- The part lies over the second segment of an index or middle finger. It links a sliding extension in front to a saddle behind, hinged beside the middle joint.
- Datum: z = 0 at the hinge, z toward the fingertip, y = 0 the finger's centre, -y the back. The hinge axis is at y = -1.8.
- The extension's tongue slides in from the front. It is 18.4 mm wide, with a 7 mm flat on its back at y = -11 and 5.7 mm shoulders.
- An M3 bolt with a 7 mm washer clamps the tongue at z = 29.5, with up to 240 N.
- The saddle's arms stand 22.4 mm apart inside. Each carries a fixed pin: 3.2 mm shoulder, and a 4.4 mm head on the finger's side that mustn't touch skin.
- The finger bends 0 to 100°. Keep the middle of the back clear up to z = 4.
- Load: 5 N sideways, up to 145 mm ahead of the hinge.
- Ten a year.

The part is a cover with two ears, open toward the palm. At ten a year it is printed in PETG.

Inside it follows the tongue: 19 mm wide, 0.3 mm clear on each side, with its roof at the tongue's back. The walls are 1.5 mm and the roof is 2 mm, because the bolt pulls there: 240 N under the washer, over 29 mm², is 8 MPa. The roof runs from z = 5, clear of the joint, to z = 35, which leaves 5.5 mm in front of the bolt.

The ears are 22 mm apart outside, so each arm has 0.2 mm of play. They are rounded to 3.6 mm about the hinge, which leaves 1.9 mm round the 3.4 mm hole. Each hole widens inward to sink the pin's head. In a plain 1.5 mm ear the head is flush only while the ears stand midway: pushed across by their 0.2 mm of play, one ear leaves its head 0.2 mm proud, where it can touch skin. So a round pad, 7 mm across, makes each ear 0.4 mm thicker inward about its hole: the heads stay at least 0.4 - 0.2 = 0.2 mm deep, and the finger has 18.2 mm between the pads. They end at z = 3.5, clear of the tongue, which stops at z = 5. Each pin is fixed against a 4 mm anvil, which reaches its head in the 4.7 mm recess. Sideways load gives 5 x 145 / 21.5 = 34 N at each pin, or 19 MPa on the straight 0.55 mm of bore.

The inner edges have a 0.5 mm radius, for the skin and to lead the tongue in; the pads' edges are eased by 0.3 mm.

The part in build123d (millimetres):

```python
"""Large shell."""

from collections import namedtuple
from build123d import *

Size = namedtuple("Size", "wide deep shell saddle bore bore_deep pulp")
LARGE = Size(wide=21, deep=18, shell=35, saddle=18, bore=16, bore_deep=13, pulp=8)
PLAY = 0.3  # between printed faces that run on each other
EASE = 0.5  # radius of the edges that meet the wearer's skin
CORE_WALL = 1.2  # of the tongue's flanks
CROWN_FLAT = 7
FLOOR = 0.8
TIP_GAP = 0.5
LEDGE = 1.3
TEE_THICK = 1.9
SHELL_WALL, SHELL_ROOF, SHELL_HEM = 1.5, 2, 0.5  # the last: y of its lower edges
SHELL_BACK = 5  # the roof begins here, clear of the finger joint
EAR_ROOT = 1.5  # the ears slope up to this far under the roof's outer face; also the radius of the side view's corners
HINGE_UP = 1.8  # hinge above the finger's centre line
EAR, EAR_LONG, EAR_SLOPE = 3.6, 12, 35
KNOB_BACK = 5.5  # clamp bolt's axis from the shell's front
PIVOT = 3.2
PIVOT_HEAD = 4.4
PIVOT_LAND = 0.2
PIVOT_PLAY, TAIL_PLAY = 0.2, 0.1
EAR_PAD, EAR_PAD_WIDE, EAR_PAD_EASE = 0.4, 7, 0.3  # pad round each hinge hole, on the finger's side: its height, its diameter and the ease of its edges
SCREW_HOLE = 3.4


def thimble_half(size):
    return size.bore / 2 + CORE_WALL


def shell_halves(size):
    """Half the shell's width, inside and outside."""
    inner = thimble_half(size) + PLAY
    return inner, inner + SHELL_WALL


def crown(size):
    """Height of the tongue's back, on which the shell's roof lies."""
    return size.bore_deep / 2 + FLOOR + TIP_GAP + TEE_THICK + LEDGE


def arch(half, high, radius, foot):
    """A section with a flat back and round shoulders, down to y = foot."""
    with BuildSketch(mode=Mode.PRIVATE) as section:
        with Locations((0, -high)):
            Rectangle(2 * half, high + foot, align=(Align.CENTER, Align.MIN))
        fillet(section.vertices().group_by(Axis.Y)[0], radius)
    return section.sketch


def shoulder(size):
    return thimble_half(size) - CROWN_FLAT / 2


size = LARGE

inner, outer = shell_halves(size)
top, foot = crown(size) + SHELL_ROOF, EAR - HINGE_UP
heel = Vector(-HINGE_UP, 0) + Vector(-EAR, 0).rotate(Axis.Z, EAR_SLOPE)
with BuildPart() as part:
    with BuildSketch(Plane.XY.offset(-EAR - 1)):
        add(arch(outer, top, shoulder(size) + SHELL_WALL, foot + 1))
        add(arch(inner, crown(size), shoulder(size), foot + 1), mode=Mode.SUBTRACT)
    extrude(amount=size.shell + EAR + 1)
    # Side view: roof and the two ears
    with BuildSketch(Plane.YZ) as side:
        with BuildLine():
            Polyline((foot, 0), (foot, EAR), (SHELL_HEM, EAR_LONG), (SHELL_HEM, size.shell), (-top - 1, size.shell), (-top - 1, SHELL_BACK), (EAR_ROOT - top, SHELL_BACK), heel)
            ThreePointArc(heel, (-HINGE_UP, -EAR), (foot, 0))
        make_face()
        fillet([side.vertices().sort_by_distance(p)[0] for p in ((EAR_ROOT - top, SHELL_BACK, 0), heel, (foot, EAR, 0), (SHELL_HEM, EAR_LONG, 0), (SHELL_HEM, size.shell, 0))], EAR_ROOT)
    extrude(amount=outer + 1, both=True, mode=Mode.INTERSECT)
    # The inner edges are rounded all round, which also leads the tongue in
    room = arch(inner, crown(size), shoulder(size), foot + 1).face()
    fillet([e for e in part.edges(Select.NEW) if room.distance_to((*tuple(e @ 0.5)[:2], 0)) < 0.01], EASE)
    with Locations(Plane.XZ.offset(top)):
        with Locations((0, size.shell - KNOB_BACK)):
            Hole(SCREW_HOLE / 2, SHELL_ROOF)
    # A pad round each hinge hole keeps the pin's head sunk when the ears take up their side play
    face = inner - EAR_PAD
    with BuildSketch(Plane.XY.shift_origin((0, -HINGE_UP, 0))) as pads:
        Polygon((face, 0), (inner + SHELL_WALL / 2, 0), (inner + SHELL_WALL / 2, EAR_PAD_WIDE / 2), (face, EAR_PAD_WIDE / 2), align=None)
        fillet(pads.vertices().sort_by_distance((face, EAR_PAD_WIDE / 2, 0))[0], EAR_PAD_EASE)
        mirror(about=Plane.YZ)
    revolve(axis=Axis((0, -HINGE_UP, 0), (1, 0, 0)))
    # Holes for the hinge pins, whose heads are sunk on the finger's side; their mouths are eased
    head, bore = (PIVOT_HEAD + PLAY) / 2, (PIVOT + PIVOT_PLAY) / 2
    sunk = inner + PIVOT_LAND + TAIL_PLAY
    with BuildSketch(Plane.XY.shift_origin((0, -HINGE_UP, 0))):
        Polygon((0, 0), (outer + 1, 0), (outer + 1, bore), (sunk + head - bore, bore), (sunk, head), (face + EAR_PAD_EASE, head), (face - EAR_PAD_EASE, head + 2 * EAR_PAD_EASE), (0, head + 2 * EAR_PAD_EASE), align=None)
        mirror(about=Plane.YZ)
    revolve(axis=Axis((0, -HINGE_UP, 0), (1, 0, 0)), mode=Mode.SUBTRACT)

result = part.part
```
